This is the latch-side half of an SFP+ plug's housing, split from its cover at z = 5, the cord's axis; 200,000 are needed a year. In mm from the stop (x = 0, forward) and underside (z = 0), the host fixes a 13.55×8.55 body 47.5 long, open below ≥11.9 wide from x = 37.1, and a post at x = 2.5, 2.65 wide, 2.6 long, 0.65 proud, holding 90 N; a sleeve needs a 13.55×10 head, 10 long, from z = −0.8, and a collar a neck 8 long, 0.2 under. It carries an 11.4×1.0 board at z = 2.25, a 5 square anchor flange (x = −6.6 to −5.2), a 6.4 boot lip (x = −9.1 to −8) and M1.6×6 screws at x = −3.8, y = ±4.7, while a 5.1 wide fork with 1.25 radius curls, centred at x = 6, z = 1.3, must swing out 1 when its sprung, 8.6 wide carrier slides back 2.5.

The post must hold 90 N and be one with a thin-walled, detailed housing, so this is a nickel-plated zinc die casting. The post's root of about 4.7 mm² sees 19 MPa in shear.

Everything opens up or down from the seam, so the tool needs no side cores. The nose keeps its roof and side walls in one piece, open below and in front, which gives the cover a roof to hook under. Walls go down to about 0.6 mm at the neck.

Ledges overlap the board by 0.55 mm a side. Two 1.2 mm keys, staggered at x = 14 and 31, let it in one way only.

Ramps of 25° beside the post turn the fork's 2.5 mm into a lift: with 0.24 mm of free travel, 2.26 × tan 25° = 1.05 mm. The pocket for carrier and springs is open below, and its end walls stop the stroke both ways.

The screw holes are tapped over 3.5 mm, right through to reliefs in the underside where the tap comes out.

The part in CadQuery (millimetres):

```python
"""Base shell."""

import cadquery as cq
from math import radians, sin, tan

BODY_W, BODY_H, BODY_L, EDGE_R = 13.55, 8.55, 47.5, 0.2
OPEN_X, OPEN_W, OPEN_BEVEL = 37.1, 12.05, 0.7
POST_X, POST_L, POST_W, POST_H, POST_TIP_W, POST_LAND = 2.5, 2.6, 2.65, 0.65, 1, 0.8
HEAD_L, HEAD_Z0, HEAD_Z1, HEAD_R = 10, -0.8, 9.2, 0.8  # corners as round as the sleeve's spring strip bends
LEAD_L, LEAD_H = 0.4, 0.25  # lead-ins for the sleeve
NECK_L, NECK_STEP, NECK_R = 8, 0.2, 0.75
NECK_W = BODY_W - 2 * NECK_STEP
NOSE_X, NOSE_BEVEL_L, NOSE_BEVEL_H, ROOF_Z = 39.5, 3.5, 0.9, 7
SEAM = 5  # also the height of the cord and the fibres
DRAFT, CORE_DRAFT, PLAY, FIT = 1, 2, 0.05, 0.1
LABEL_X = 22.5
LABEL_L = 25
LABEL_W = 10
LABEL_R = 0.8
LABEL_SINK = 0.15
LABEL_RIM = 0.4
ROOM_X, ROOM_W, ROOM_Z, LEDGE_W, WALL, INNER_R = -1.5, 11.9, 3.3, 10.3, 0.85, 0.4
FIBRE_WAY_W, FIBRE_WAY_H, TRACE_GAP = 3.6, 3, 0.35
SCREW_X = -3.8
SCREW_Y = 4.7
SCREW_Z = 7.6
SCREW_D = 1.6
SCREW_L = 6
SLIDER_T = 0.25
SLIDER_Z = 0.05
SLIDER_R = 1
SLIDER_TOP = SLIDER_Z + SLIDER_T
TRACK_Z = SLIDER_TOP + FIT
FORK_W = 5.1
FORK_GAP = 2.8
CURL_X = 6
SIDE_PLAY = 0.12
RAMP_ANGLE = 25
CURL_R = SLIDER_R + SLIDER_T
CURL_Z = SLIDER_Z + CURL_R
SHOE_W = 4.7
SHOE_TOP = 1
WING_X0 = -3.4
WING_X1 = -0.9
WING_W = 8.6
SPRING_L = 5.8
SPRING_X = WING_X0 - SPRING_L
SLEEVE_T = 0.2
LANCE_X = -7.8
LANCE_Y = 4.8
LANCE_L = 1.8
LANCE_W = 1
LANCE_SLOT = 0.3
LANCE_IN = 0.45
BOARD_Z = 2.25
BOARD_T = 1
TONGUE_W = 9.2
BOARD_X0 = 9.5
BOARD_W = 11.4
TONGUE_X = 36
KEYS, KEY_D = [(31, BOARD_W / 2), (14, -BOARD_W / 2)], 1.2  # staggered, so that the board fits one way only
LIP_X, LIP_D, BOOT_NECK_D = -9.1, 6.4, 5.6
FLANGE_X0, FLANGE_X1, FLANGE_W, ANCHOR_NECK_D = -6.6, -5.2, 5, 4
STEM_X1 = -8


def drafted(x0, x1, width, z0, z1, angle=CORE_DRAFT, y=0, r=0, end_r=0):
    """A boss or pocket that has its full size at z0 and narrows toward z1."""
    outline = cq.Sketch().rect(x1 - x0, width)
    if r:
        outline = outline.vertices().fillet(r)
    block = cq.Workplane("XY").placeSketch(outline).extrude(abs(z1 - z0), taper=angle)
    if end_r:
        block = block.faces(">Z").edges().fillet(end_r)
    if z1 < z0:
        block = block.rotate((0, 0, 0), (1, 0, 0), 180)
    return block.translate(((x0 + x1) / 2, y, z0))


def turned(profile, z=SEAM):
    """A solid about the cord's axis, from points (x, diameter)."""
    points = [(profile[0][0], 0), *[(x, d / 2) for x, d in profile], (profile[-1][0], 0)]
    return cq.Workplane("XY", origin=(0, 0, z)).polyline(points).close().revolve(360, (0, 0, 0), (1, 0, 0))


def both_sides(points):
    return [*points, *[(x, -y) for x, y in reversed(points)]]


def lean(z):
    """How far a drafted face has drawn in at the height z."""
    return abs(z - SEAM) * tan(radians(DRAFT))


def ramp_x(z):
    """Where the release ramp has the height z; at rest it just clears the curls."""
    return CURL_X + (z - CURL_Z) / tan(radians(RAMP_ANGLE)) - (CURL_R + FIT) / sin(radians(RAMP_ANGLE))


def shell():
    """Base and cover as one: head, neck and body, and the seats that they share."""
    form = cq.Workplane("XY")
    for x0, x1, width, z0, z1, r in (
        (-HEAD_L, 0, BODY_W, HEAD_Z0, HEAD_Z1, HEAD_R),
        (0, NECK_L, NECK_W, NECK_STEP, BODY_H - NECK_STEP, NECK_R),
        (NECK_L, BODY_L, BODY_W, 0, BODY_H, EDGE_R),
    ):
        half = [(width / 2 - lean(z), z) for z in (z0, SEAM, z1)]
        section = (
            cq.Workplane("YZ", origin=(x0, 0, 0))
            .polyline([*half, *[(-y, z) for y, z in reversed(half)]])
            .close()
            .extrude(x1 - x0)
            .edges("|X and (<Z or >Z)")
            .fillet(r)
        )
        form = form.add(section) if not form.objects else form.union(section)

    # Draft on both ends, and the lead-ins of head and nose
    bevel_x, low, high = BODY_L - NOSE_BEVEL_L, NOSE_BEVEL_H, BODY_H - NOSE_BEVEL_H
    side_view = [
        (-HEAD_L, SEAM),
        (lean(HEAD_Z0) - HEAD_L, HEAD_Z0),
        (-LEAD_L, HEAD_Z0),
        (LEAD_L, HEAD_Z0 + 2 * LEAD_H),
        (bevel_x, HEAD_Z0),
        (bevel_x, 0),
        (BODY_L - lean(low), low),
        (BODY_L, SEAM),
        (BODY_L - lean(high), high),
        (bevel_x, BODY_H),
        (bevel_x, HEAD_Z1),
        (LEAD_L, HEAD_Z1 - 2 * LEAD_H),
        (-LEAD_L, HEAD_Z1),
        (lean(HEAD_Z1) - HEAD_L, HEAD_Z1),
    ]
    form = form.intersect(cq.Workplane("XZ").polyline(side_view).close().extrude(BODY_W, both=True))

    for z, sunk in ((0, LABEL_SINK), (BODY_H, BODY_H - LABEL_SINK)):
        form = form.cut(
            drafted(LABEL_X - LABEL_L / 2 - LABEL_RIM, LABEL_X + LABEL_L / 2 + LABEL_RIM,
                    LABEL_W + 2 * LABEL_RIM, z, sunk, 20, r=LABEL_R + LABEL_RIM)
        )

    # Seats of boot and anchor, and the way for the fibres
    lip, neck = LIP_D + 2 * PLAY, ANCHOR_NECK_D + 2 * FIT
    form = form.cut(
        turned([
            (-HEAD_L - 1, BOOT_NECK_D),
            (LIP_X - 2 * PLAY, BOOT_NECK_D),
            (LIP_X - PLAY, lip),
            (STEM_X1 + PLAY, lip),
            (STEM_X1 + 3 * PLAY, neck),
            (FLANGE_X0 + 0.5, neck),
        ])
    )
    for way in (-1, 1):
        form = form.cut(drafted(FLANGE_X0 - FIT, FLANGE_X1 + FIT, FLANGE_W + 2 * FIT, SEAM, SEAM + way * (FLANGE_W / 2 + FIT)))
        form = form.cut(drafted(FLANGE_X1 - 0.5, ROOM_X + 0.5, FIBRE_WAY_W, SEAM, SEAM + way * FIBRE_WAY_H / 2))
    return form


tapped = True

cover = (
    cq.Workplane("XZ")
    .polyline([(-HEAD_L - 1, SEAM), (NOSE_X, SEAM), (NOSE_X + lean(HEAD_Z1 + 1), HEAD_Z1 + 1), (-HEAD_L - 1, HEAD_Z1 + 1)])
    .close()
    .extrude(BODY_W, both=True)
)
base = shell().cut(cover)

# The opening for the host's connector, with its bevelled edge
base = base.cut(drafted(OPEN_X, BODY_L + 1, OPEN_W, 0, ROOF_Z, DRAFT))
base = base.cut(
    cq.Workplane("XZ", origin=(OPEN_X + FIT, 0, 0))
    .polygon(4, 2 * (OPEN_BEVEL + FIT))
    .extrude(OPEN_W / 2 - PLAY, both=True)
)

# Rooms for ferrule and board, with the board's ledges and keys
base = base.cut(drafted(ROOM_X, BOARD_X0 + 1, ROOM_W, SEAM, ROOM_Z, r=0.7, end_r=INNER_R))
base = base.cut(drafted(BOARD_X0 - 0.4, OPEN_X + 0.5, ROOM_W, SEAM, BOARD_Z))
base = base.cut(drafted(BOARD_X0 + 0.3, OPEN_X - WALL, LEDGE_W, BOARD_Z, WALL, r=0.7, end_r=INNER_R))
base = base.cut(drafted(TONGUE_X - 1, OPEN_X + 1, TONGUE_W, BOARD_Z, BOARD_Z - TRACE_GAP))
base = base.union(
    cq.Workplane("XY", origin=(0, 0, BOARD_Z))
    .pushPoints(KEYS)
    .circle(KEY_D / 2)
    .extrude(BOARD_T - 2 * PLAY, taper=CORE_DRAFT)
)

# The shoe's mouth, the pocket for its wings and springs, and the prongs' channel
side, roof = 2 * (SIDE_PLAY + PLAY), SHOE_TOP + FIT + PLAY
base = base.cut(drafted(-HEAD_L - 1, WING_X0, SHOE_W + side, HEAD_Z0, roof))
base = base.cut(drafted(SPRING_X - PLAY, WING_X1 + FIT, WING_W + side, HEAD_Z0, roof, r=0.2))
base = base.cut(drafted(WING_X0, POST_X + POST_L - 0.3, FORK_W + 2 * SIDE_PLAY + PLAY, HEAD_Z0, TRACK_Z))
for way in (-1, 1):
    # A relief where the tap comes out, clear of the wing, and a lance's pocket
    relief = SCREW_D / 2 + 0.3
    base = base.cut(
        drafted(SCREW_X - relief, SCREW_X + relief, 2 * relief, HEAD_Z0, SCREW_Z - SCREW_L - FIT, y=way * SCREW_Y, r=INNER_R)
    )
    base = base.cut(
        drafted(LANCE_X - LANCE_L / 2 - FIT, LANCE_X + LANCE_L / 2 + LANCE_SLOT, LANCE_W + LANCE_SLOT,
                HEAD_Z0, HEAD_Z0 + LANCE_IN + SLEEVE_T, y=way * LANCE_Y)
    )
    # The ramp down which a prong's curl rides out against the cage's latch tab
    top, end = CURL_Z + CURL_R + FIT, CURL_X + CURL_R + 2 * FIT
    base = base.cut(
        cq.Workplane("XZ", origin=(0, way * (FORK_W + FORK_GAP) / 4, 0))
        .polyline([(ramp_x(TRACK_Z), HEAD_Z0), (end + FIT, HEAD_Z0), (end, top), (ramp_x(top), top), (ramp_x(TRACK_Z), TRACK_Z)])
        .close()
        .extrude((FORK_W - FORK_GAP) / 4 + SIDE_PLAY, both=True)
    )

# The latch post: upright toward the stop, a lead-in of 25 degrees toward the nose
post = (
    cq.Workplane("XZ")
    .polyline([(POST_X, -POST_H), (POST_X + POST_LAND, -POST_H), (POST_X + POST_L, NECK_STEP), (POST_X + POST_L, TRACK_Z), (POST_X, TRACK_Z)])
    .close()
    .extrude(POST_W, both=True)
)
post_plan = (
    cq.Workplane("XY")
    .polyline(both_sides([(POST_X, -POST_W / 2), (POST_X + POST_L, -POST_TIP_W / 2)]))
    .close()
    .extrude(2 * POST_H, both=True)
)
base = base.union(post.intersect(post_plan))

if tapped:
    base = base.cut(
        cq.Workplane("XY", origin=(0, 0, SHOE_TOP))
        .pushPoints([(SCREW_X, way * SCREW_Y) for way in (-1, 1)])
        .circle(SCREW_D / 2)
        .extrude(SEAM - SHOE_TOP)
    )

result = base
```
